- Carries the plastic slide track under one run of an indexing conveyor's chain or lugs.
- Track: 20 mm wide, in two lengths of 942 mm end to end. It must be backed over its whole length.
- Track screws: M4, at 60, 882, 1,002 and 1,824 mm from the bearer's start.
- Supports: two frame members, centred 145 and 1,225 mm from the start. Nothing can be placed beyond the second.
- On the upper runs, the track's underside lies 40 mm above the supports. The lower runs are held from the side.
- Load: up to 45 N per metre of chain and lugs, sliding.
- Neighbouring chains and lugs pass close on both sides, so it may be no wider than the track.
- Board dust, wiped down. 72 a year.

More than 600 mm of this bearer hangs free beyond the second support, so stiffness upwards is what counts. A 20 × 40 mm tube on edge fills the 40 mm between support and track exactly, and it is no wider than the track.

With a 2 mm wall and rounded corners its second moment is 41,800 mm⁴. Under 45 N/m the free end sinks about 0.2 mm, including the tilt at the second support. Laid flat, the same tube would sink three times as far.

It is cut to 1,884 mm from stock 304 tube. A plain tube could not hold its track, and a 2 mm wall gives an M4 thread fewer than three turns. So four 6 mm holes in the top take M4 rivet nuts. They lie on the top's centre line, 60, 882, 1,002 and 1,824 mm from the start, each countersunk to 7 mm so that its nut lies flush under the track. The same piece serves the upper and the lower runs, so all six come from one saw setting.

CAD program (CadQuery, mm):

```python
"""Track bearer. It is drawn on end: z runs along it from its start, and its top, which carries the track, faces +y."""

import cadquery as cq

LEAD_IN = 0.5
SMALL_TUBE = 40
LIGHT_WALL = 2
CHAIN_PITCH, TEETH = 19.05, 32  # ISO 606 12B
INDEX = CHAIN_PITCH * TEETH
CENTRES = 3.5 * INDEX
TRACK_W = 20
TRACK_GAP = 125
TRACK_L = CENTRES / 2 - TRACK_GAP  # two tracks lie end to end
RIVET_NUT_D, RIVET_NUT_DEEP = 6, 6  # M4; the hole runs through the wall into the hollow


def box_section(w, h, wall, length):
    """A length of rectangular tube, standing on the XY plane."""
    outer = cq.Workplane("XY").rect(w, h).extrude(length).edges("|Z").fillet(wall + 1)
    hollow = cq.Workplane("XY").rect(w - 2 * wall, h - 2 * wall).extrude(length).edges("|Z").fillet(1)
    return outer.cut(hollow)


# For the rivet nuts that take the track's screws, two under each track
HOLES = [(start + z, 0) for start in (0, TRACK_L) for z in (60, TRACK_L - 60)]

piece = box_section(TRACK_W, SMALL_TUBE, LIGHT_WALL, CENTRES - 2 * TRACK_GAP)
piece = (
    piece.copyWorkplane(cq.Workplane("ZX", origin=(0, SMALL_TUBE / 2, 0)))
    .pushPoints(HOLES)
    .cskHole(RIVET_NUT_D, RIVET_NUT_D + 2 * LEAD_IN, 90, depth=RIVET_NUT_DEEP)
)

result = piece
```
